The front of the analyser needs a face over its column, with access to a knob and a needle port. It should come off without touching either.

Datum: the knob's axis at the face of a 1.9 mm metal control panel. The panel leans back by 6° and is 76 wide over its bent sides; its flat face is 68 wide. Along its face, its top edge is 31 above the datum, with a notch there 20.6 wide and 3 deep. The knob is 38 across, and is turned through 30° by a wing on its disc, 32 long, which stands from 8.5 to 17.5 off the panel; the port, 57 below, is 19 across, and fingers must reach round both.

At the foot, two M4 screws come up through the base plate, 22 to each side and 12 behind the datum; the plate's top is 356 below. The body's front edges, 39 to each side, must be hidden; its bowed front stands up to 12 in front of the datum. The lid's hood leaves a space 92 wide, ending 41 above the datum with R28 corners. It swings away when the lid is opened.

Hands pull at it, and buffer drips down it. It is the first thing a visitor sees. Make 40 a year.

No screws should show, and the knob should stay on. So the face hangs from the panel: a hook 20 mm wide drops into the notch. Its sloped inner side leads it over the metal and keeps the face within 0.2 mm of it. Two feet with M4 inserts then take screws from below. A pull at the top goes into the panel, not into the covers.

The band is 90 wide, covering each body edge by 6 mm, and leaves 1 mm all round under the hood. The hook reaches 3 mm down behind the panel, so the lid must be open before the face can be lifted off, by 4 mm. It is 404 high, 4 to 5 mm thick and bowed lengthwise. Powder-printed PA12 gives bow, hook and feet in one piece; paint makes it wipeable.

The window is 56 x 116 at the panel, which leaves 9 mm beside the knob and more round the port. It flares outward for fingers. Above the knob's disc it leaves only 1 mm, too little for a finger, so the knob is held by its wing. At the wing's foot the flared edge is 25 mm above the axis, and the turned wing reaches up 11 mm: 14 mm are left. Behind it, an 8 mm rim lies on the panel all round; at the sides, where the panel bends away, 6 mm of it bear.

The window's lower edge has to drain. Square to the leaning panel, its first 5 mm would rise by 0.5 mm toward the front and hold buffer against the unsealed rim. So the window widens from the panel on, by 1.5 mm on every side in those 5 mm, and its lower edge falls by 1 mm toward the front.

Below the window the surface steps back by 1.2 mm along a line shaped like a resonance dip, which tells a visitor what the instrument measures.

The part in build123d (millimetres):

```python
"""Fascia. The origin lies on the bench, 374 below the knob's datum and 152 behind it; x points right, y to the rear and z up."""

import functools
from build123d import *

WALL = 4
GAP = 0.5  # between two covers
FRONT_R, CROWN_R, CROWN_RUN = 1250, 540, 550  # bow of the front and crown of the top, across the width; the crown doubles in this run rearward
PROFILE = [(-156, -20), (-160, 70), (-163, 160), (-164, 230), (-162, 290), (-156, 338), (-146, 370), (-130, 396), (-114, 412),
           (-99, 420), (-75, 424), (-20, 426), (60, 424), (140, 418), (230, 406)]  # front and top in the middle, (y, z)
BAY_Y = -22
FASCIA_HALF, FASCIA_Z, FASCIA_TOP_R, FASCIA_EDGE_R = 45, (10, 414), 27, 5
FASCIA_Y, FASCIA_BOW_Z, FASCIA_BOW_R, FASCIA_BACK_Y = -176.5, 190, 1300, -143
DIP_STEP, DIP_EDGE_R = 1.2, 1  # the fascia steps back below a resonance curve
DIP = [(-48, 202), (-37, 203), (-24, 206), (-16, 201), (-11, 188), (-6, 168), (-2, 152), (0, 144), (4, 144), (6, 152), (9, 166), (16, 181), (27, 190), (48, 195)]
WINDOW_HALF, WINDOW_Z, WINDOW_R, WINDOW_RIM, WINDOW_EDGE_R = 28, (278, 394), (12, 18), 8, 2  # corner radii: lower, upper
WINDOW_BEVEL = [(-0.3, -1), (1.95, 6.3), (12, 13)]  # how far the window has widened, at a height above the panel; the first slope drains the lower edge forward
PANEL_TILT = 6
KNOB_Y = -152
KNOB_Z = 374
FOOT_H = 12
BASE_T = 6.35
SHEET_T = 1.9
BASE_Z = FOOT_H + BASE_T
LUG_R = 6
LUG_DEEP = 10
FASCIA_FEET = [(-22, -140), (22, -140)]
HOOK_HALF = 10
HOOK_T = 3
PANEL_TOP = 31
LEAD_IN = 0.3
SLIP = 0.1
X, Y, Z = Vector(1, 0, 0), Vector(0, 1, 0), Vector(0, 0, 1)
CUT = Mode.SUBTRACT
STANDING = (Align.CENTER, Align.CENTER, Align.MIN)
PANEL = Location((0, KNOB_Y, KNOB_Z), (90 - PANEL_TILT, 0, 0))  # the control panel's face, at the knob; z points out


def facing(at, way, x_dir=None):
    """A place whose z axis points along way."""
    return Plane(origin=at, x_dir=x_dir, z_dir=way).location


def block(x, y, z, mode=Mode.ADD):
    """A box between three pairs of limits."""
    with Locations((min(x), min(y), min(z))):
        return Box(*(abs(b - a) for a, b in (x, y, z)), align=Align.MIN, mode=mode)


def posts(places, way, d, length, mode=Mode.ADD):
    """Cylinders that start at places and run along way."""
    with Locations(*[facing(at, way) for at in places]):
        return Cylinder(d / 2, length, align=STANDING, mode=mode)


def holes(places, way, d, depth, lead_in=0):
    """Holes that start at places and run along way, with a chamfer at the mouth."""
    posts(places, way, d, depth, CUT)
    if lead_in:
        with Locations(*[facing(at, way) for at in places]):
            Cone(d / 2 + lead_in, d / 2, lead_in, align=STANDING, mode=CUT)


def level(points, z):
    return [(x, y, z) for x, y in points]


def outline(corners, plane=Plane.XY):
    """A polygon whose corners are (u, v) or (u, v, radius)."""
    with BuildSketch() as sketch:
        Polygon(*[c[:2] for c in corners], align=None)
        for c in corners:
            if len(c) == 3:
                fillet(sketch.vertices().sort_by_distance((*c[:2], 0))[0], c[2])
    face = sketch.face()
    return plane * (face if face.normal_at().Z > 0 else -face)


def slab(corners, axis, limits, mode=Mode.ADD):
    """An outline in (y, z), (x, z) or (x, y), drawn out between two limits along X, Y or Z."""
    plane = Plane.YZ.offset(min(limits)) if axis == X else Plane.XZ.offset(-max(limits)) if axis == Y else Plane.XY.offset(min(limits))
    return extrude(outline(corners, plane), abs(limits[1] - limits[0]), mode=mode)


def arch(half, z, radii, y=0):
    """An upright window shape with lower and upper corner radii, facing the front."""
    corners = [(side * half, height, r) if r else (side * half, height) for side, height, r in
               ((-1, z[0], radii[0]), (1, z[0], radii[0]), (1, z[1], radii[1]), (-1, z[1], radii[1]))]
    return outline(corners, Plane.XZ.offset(-y))


@functools.cache
def dome(wall):
    """The body's front and top, which the fascia must clear: one profile, carried across the width along the bow and the crown."""
    curve = Edge.make_spline([(y, z, 0) for y, z in PROFILE])
    points = [(curve @ (k / 48)) + (curve % (k / 48)).cross(Z) * wall for k in range(49)]
    sections = []
    for x in (-180, 0, 180):
        moved = [Vector(x, p.X + x * x / (2 * FRONT_R), p.Y - x * x / (2 * CROWN_R) * (1 + (p.X - BAY_Y) / CROWN_RUN)) for p in points]
        corner = Vector(x, moved[-1].Y, moved[0].Z)
        sections.append(Wire([Edge.make_spline(moved), Edge.make_line(moved[-1], corner), Edge.make_line(corner, moved[0])]))
    return Solid.make_loft(sections)


def behind_bow(back):
    """What lies behind the fascia's bowed face, set back by back."""
    reach = 240
    y, sag = FASCIA_Y + back, reach ** 2 / (2 * FASCIA_BOW_R)
    with BuildSketch(Plane.YZ, mode=Mode.PRIVATE) as section:
        with BuildLine():
            bow = Bezier((y + sag, FASCIA_BOW_Z - reach), (y - sag, FASCIA_BOW_Z), (y + sag, FASCIA_BOW_Z + reach))
            Polyline(bow @ 1, (0, FASCIA_BOW_Z + reach), (0, FASCIA_BOW_Z - reach), bow @ 0)
        make_face()
    return extrude(section.sketch, 2 * FASCIA_HALF, both=True, mode=Mode.PRIVATE)


def fascia_slab(inset, back):
    """The bowed band."""
    with BuildPart() as band:
        extrude(arch(FASCIA_HALF - inset, (FASCIA_Z[0] + inset, FASCIA_Z[1] - inset), (0, FASCIA_TOP_R - inset), FASCIA_BACK_Y + inset), 50)
        add(behind_bow(back), mode=Mode.INTERSECT)
        if not inset:
            fillet([e for e in band.faces().sort_by(Axis.Y)[0].edges() if e.center().Z > FASCIA_Z[0] + 1], FASCIA_EDGE_R)
    return band.part


def on_panel(grow, out):
    """The window's shape, grown, at a height above the control panel."""
    face = arch(WINDOW_HALF + grow, (WINDOW_Z[0] - KNOB_Z - grow, WINDOW_Z[1] - KNOB_Z + grow), [r + grow for r in WINDOW_R], -out)
    return PANEL * Rot(-90, 0, 0) * face


seat, back = PANEL_TOP - HOOK_T, -SHEET_T - SLIP
with BuildPart(mode=Mode.PRIVATE) as hook:  # drops over the control panel and keeps the rim within 0.2 of it
    slab([(seat - HOOK_T, 0), (seat + LEAD_IN, 0), (seat + LEAD_IN, back), (seat - HOOK_T, back - 1), (seat - HOOK_T, back - HOOK_T), (seat + HOOK_T, back - HOOK_T),
          (seat + HOOK_T, HOOK_T), (seat - HOOK_T, HOOK_T)], X, (-HOOK_HALF, HOOK_HALF))
with BuildPart(mode=Mode.PRIVATE) as upper:
    add(fascia_slab(0, 0))
    with BuildSketch(Plane.XZ.offset(130)):
        with BuildLine():
            Spline(*DIP)
            Polyline(DIP[-1], (DIP[-1][0], 450), (DIP[0][0], 450), DIP[0])
        make_face()
    extrude(amount=60, mode=Mode.INTERSECT)
    fillet([e for e in upper.faces().sort_by(Axis.Z)[0].edges() if e.center().Y < FASCIA_BACK_Y - 1], DIP_EDGE_R)
with BuildPart(mode=Mode.PRIVATE) as fittings:  # the rim that lies on the control panel, and two feet
    extrude(on_panel(WINDOW_RIM, 0), 30)
    for x, y in FASCIA_FEET:
        block((x - LUG_R, x + LUG_R), (FASCIA_Y, y), (BASE_Z, BASE_Z + LUG_DEEP))
    add(behind_bow(2 * DIP_STEP), mode=Mode.INTERSECT)
    posts(level(FASCIA_FEET, BASE_Z), Z, 2 * LUG_R, LUG_DEEP)
    holes(level(FASCIA_FEET, BASE_Z), Z, 5, LUG_DEEP)
with BuildPart() as fascia:
    add(fascia_slab(0, DIP_STEP))
    add(upper.part)
    add(fascia_slab(WALL, DIP_STEP + WALL), mode=CUT)
    add(dome(-GAP), mode=CUT)
    add([fittings.part, PANEL * hook.part])
    window = loft([on_panel(*section) for section in WINDOW_BEVEL], ruled=True, mode=CUT)
    is_bow = lambda f: f.geom_type == GeomType.EXTRUSION
    fillet([e for f in fascia.faces().filter_by(is_bow) for e in f.edges() if window.distance_to(e @ 0.5) < 0.01], WINDOW_EDGE_R)

result = fascia.part
```
